Crews in wet gloves open and close the filler of a 10 litre spray tank before every flight, and this part shuts it. The moulded neck is 76 mm across and 22 mm high, with a 64 mm bore. Its outside carries a right-handed ridge 1.15 mm high and 2.6 mm wide at the root, with flanks that slope 30 degrees from level, of 5 mm pitch and one and a half turns, whose middle starts 11 mm below the mouth. A flat rubber ring, 64 by 78.8 mm and 2 mm thick, stays in the closure and seals on the mouth when squeezed by 0.3 mm. Air must enter as the tank empties, through a bought rubber valve that snaps into a 6 mm hole in a 3 mm wall. It meets pesticide, fertiliser and sun; 500 a year.

Polypropylene stands up to the liquids and is supple enough to be pushed off a core, which settles how the thread is made. The cap's ridge is only 0.9 mm high on a 78.6 mm bore, so the skirt stretches about 2.3 % as it strips. The mould needs no unscrewing core, which would be hard to pay for at 500 a year. Sun makes plain polypropylene brittle, so the cap must be moulded in a black grade stabilised against ultraviolet.

The ridge clears the neck by 0.4 mm and overlaps the neck's own ridge by 0.75 mm. It runs for one and a quarter turns and is placed so that it bears under the neck's ridge just as the gasket is squeezed by 0.3 mm.

The crown is 3 mm thick to suit the valve, whose hole is drilled in the middle. The skirt is 17 mm deep and 2.4 mm thick, with 1 degree of draft. Eighteen upright ribs give wet gloves a hold.

The part in FreeCAD (millimetres):

```python
"""Filler cap. z = 0 is the underside of its crown; when it is shut, the neck's mouth lies at z = -1.7."""

import math
import FreeCAD as App
import Part
from FreeCAD import Vector

FILLER_D = 76
FILLER_THREAD = 0.9
NECK_PITCH = 5
NECK_TURNS = 1.5
NECK_THREAD_DROP = 11
THREAD_W = 2.6
THREAD_FLANK = 30
THREAD_GAP = 0.4
GASKET_T, GASKET_SQUEEZE, LID_T, LID_WALL, LID_DEPTH, LID_DRAFT = 2, 0.3, 3, 2.4, 17, 1


def tan(degrees):
    return math.tan(math.radians(degrees))


def thread_ridge(r, depth, z, turns):
    """A right-handed ridge on a round wall of radius r, from z upward. It stands outward, or inward if depth is negative."""
    root = -math.copysign(0.5, depth)
    path = Part.Wire(Part.makeHelix(NECK_PITCH, NECK_PITCH * turns, r))
    points = [Vector(r + h, 0, side * (THREAD_W / 2 - h * math.copysign(tan(THREAD_FLANK), depth)))
              for h, side in ((root, -1), (0.85 * depth, -1), (depth, 0), (0.85 * depth, 1), (root, 1))]
    profile = Part.makePolygon(points + [points[0]])
    ridge = path.makePipeShell([profile], True, True)
    ridge.Placement = App.Placement(Vector(0, 0, z), App.Rotation(Vector(0, 0, 1), 25))
    return ridge


VENT_D = 6


def lid_bore(d, grip):
    return d + 2 * (grip + THREAD_GAP)


d = FILLER_D
grip = FILLER_THREAD
ribs = 18

bore, draft = lid_bore(d, grip) / 2, LID_DEPTH * tan(LID_DRAFT) / 2
r, under = bore + LID_WALL, THREAD_W - (grip + THREAD_GAP) * tan(THREAD_FLANK) + 0.05

profile = [(0, LID_T), (r - 0.2, LID_T), (r + 0.1, -LID_DEPTH), (bore + draft, -LID_DEPTH), (bore - draft, 0), (0, 0)]
points = [Vector(x, 0, z) for x, z in profile]
half = Part.Face(Part.makePolygon(points + [points[0]]))
p = half.revolve(Vector(0, 0, 0), Vector(0, 0, 1), 360)
rim = [e for e in p.Edges if abs(e.CenterOfMass.z - LID_T) < 1e-3]
p = p.makeFillet(2, rim)

rib = Part.makeCone(1.5, 1.2, LID_DEPTH, Vector(r - 0.4, 0, -LID_DEPTH))
p = p.multiFuse([rib.rotated(Vector(0, 0, 0), Vector(0, 0, 1), i * 360 / ribs) for i in range(ribs)]).removeSplitter()

p = p.fuse(thread_ridge(bore, -grip, GASKET_SQUEEZE - GASKET_T - NECK_THREAD_DROP - under, NECK_TURNS - 0.25))
p = p.removeSplitter()

p = p.cut(Part.makeCylinder(VENT_D / 2, LID_T + 2, Vector(0, 0, -1)))

result = p
Part.show(result)
```
